A robot organ grinder's hand links its hose arm to a steel plate that swings on the crank's pin, and the stand's crew must be able to part the two quickly. From the pin's axis, the plate is 3 mm thick and 14 wide, ends at 29 mm and has a 3.4 mm hole at 23; a wooden grip fills the first 9.5 mm, and the 12 mm hose ends at 36. We need 60 a year for indoor fairs, and a visitor may tug the arm with 100 N.

To part quickly, the hand is held by one M3 x 25 thumb screw across the plate; a small spanner holds its lock nut. Washer and lock nut need 4.5 mm of the screw's length, so two flats bring the 23 mm round hand down to 20 mm, and give head and washer a level seat.

The hand runs from 16 to 48 mm, clear of the grip. A slot 3.3 x 14.5 mm and 13 deep takes the plate and stops it from turning. At the other end the hose is glued into a socket 12.2 mm wide and 12 deep. Between slot and socket 7 mm stays solid.

It is printed in PETG, slot down, so that only the slot's narrow roof and the small screw hole have to be bridged. The 100 N tug presses the screw on 3 x 16.7 mm of plastic: 2 MPa. The hose end's rim is rounded to 4 mm, as it is touched.

The part in OpenSCAD (millimetres):

```openscad
// Hand. The hose is glued into its top; the steel plate (PALM) is screwed into the slot below. z = 0 is the slot's open end, 16 mm from the pin's axis.

$fn = 96;

PLAY = 0.2;  // of the hose in its socket
M3_HOLE = 3.4;
HOSE_D = 12;
HOSE_SEAT = 12;
HAND_D = 23;
HAND_L = 32;
HAND_START = 16;
HAND_SCREW = 23;
PALM_W = 14;
PALM_L = 29;
PALM_T = 3;

HAND_FLATS = HAND_D - 3;
HAND_ROUND = 4;
eps = 0.01;

// A cylinder on z = 0 with its top edge rounded.
module rounded_cylinder(d, h, r) {
    rotate_extrude()
        polygon(concat(
            [[0, 0], [d / 2, 0]],
            [for (i = [0:24]) let (a = i * 90 / 24)
                [d / 2 - r + r * cos(a), h - r + r * sin(a)]],
            [[0, h]]
        ));
}

// A blind hole down from z = 0, with a 90 degree countersink.
module countersunk_hole(r, sink_r, depth) {
    rotate_extrude()
        polygon([
            [0, -depth],
            [r, -depth],
            [r, r - sink_r],
            [sink_r + eps, eps],
            [0, eps]
        ]);
}

module hand() {
    difference() {
        intersection() {
            rounded_cylinder(HAND_D, HAND_L, HAND_ROUND);
            translate([-HAND_FLATS / 2, -HAND_D / 2 - 1, -1])
                cube([HAND_FLATS, HAND_D + 2, HAND_L + 2]);
        }

        // slot for the palm
        translate([-(PALM_T + 0.3) / 2, -(PALM_W + 0.5) / 2, -eps])
            cube([PALM_T + 0.3, PALM_W + 0.5, PALM_L - HAND_START + eps]);

        // socket for the hose
        translate([0, 0, HAND_L])
            countersunk_hole((HOSE_D + PLAY) / 2, HOSE_D / 2 + 0.6, HOSE_SEAT);

        // screw through the palm
        translate([0, 0, HAND_SCREW - HAND_START])
            rotate([0, 90, 0])
                cylinder(h = HAND_FLATS + 2, d = M3_HOLE, center = true);
    }
}

hand();
```
